Please design the piece that holds a lamp's 7 mm rubber cable on the front of a seabed station, so that a snag never pulls on the cable's plug. It sits on a steel pad, 44 mm along the cable and 36 across, with two M4 threads 14 mm to either side of the cable's middle line. A 14 mm cable runs directly on top of it, held down by its own 19 mm thick clamp on the same two screws. These are M4 x 35, and the pad is 6 mm thick. The piece therefore has to be a flat floor for that second cable. Seawater for six months, two pieces a year.

The cable has to be gripped without being cut, and the top face must stay flat for the next cable. A plain block with a channel in its underside does both. The channel is 7 mm wide but only 6.3 deep, so the pad squeezes the rubber by a tenth over 42 mm of the 44 mm length.

The block is 12 mm thick, which leaves 5.7 mm of floor above the channel. With the 19 mm clamp on top, a 35 mm screw still has 4 mm in the pad's thread. The block is 40 mm wide, and its 4.5 mm holes lie 14 mm from the middle, with over 8 mm of material between hole and channel.

Acetal doesn't corrode and is kinder to rubber than steel is. If the channel's two mouths and the ends of the top face were square edges, though, a snagged cable would bend over them and chafe. These edges therefore have a 1 mm radius, which leaves 42 mm of full grip; on top it runs all round. The pad's ends and the mouths of the clamp above lie flush with them, and their designers are asked for the same radius. For two pieces a year it is milled from bar, with 6 mm corner radii.

CAD program (OpenSCAD, mm):

```openscad
// Cable cleat.

$fn = 96;
eps = 0.01;

clear_4 = 4.5;
cleat = [44, 40];
cleat_corner = 6;
cleat_screw = 14;
cleat_back = 5;
cleat_pinch = 0.9;
lamp_lead = 7;
cable_edge = 1;  // radius of the edges that a snagged cable bends over

function cleat_t(d) = d + cleat_back;

d = lamp_lead;
count = 1;

// One corner of the block, with its top edge rounded
module corner_post(r, h, edge) {
    rotate_extrude()
        polygon(concat(
            [[0, 0], [r, 0]],
            [for (a = [0 : 360 / $fn : 90])
                [r - edge + edge * cos(a), h - edge + edge * sin(a)]],
            [[0, h]]
        ));
}

module block() {
    hull()
        for (x = [-1, 1], y = [-1, 1])
            translate([x * (cleat[0] / 2 - cleat_corner), y * (cleat[1] / 2 - cleat_corner), 0])
                corner_post(cleat_corner, cleat_t(d), cable_edge);  // the next cable lies on this face
}

// Outline of a channel along x that flares at both mouths
module flared_channel(width) {
    difference() {
        square([cleat[0] + 2 * eps, width + 2 * cable_edge], center = true);
        for (side = [-1, 1])
            translate([0, side * (width / 2 + cable_edge)])
                hull()
                    for (x = [-1, 1])
                        translate([x * (cleat[0] / 2 - cable_edge), 0])
                            circle(r = cable_edge);
    }
}

// The plan flares the side walls, the elevation flares the roof
module cable_channel() {
    intersection() {
        translate([0, 0, -eps])
            linear_extrude(height = cleat_t(d))
                flared_channel(count * d);
        rotate([90, 0, 0])
            linear_extrude(height = cleat[1], center = true)
                flared_channel(2 * cleat_pinch * d);
    }
}

difference() {
    block();
    cable_channel();
    for (y = [-1, 1])
        translate([0, y * cleat_screw, -eps])
            cylinder(h = cleat_t(d) + 2 * eps, d = clear_4);
}
```
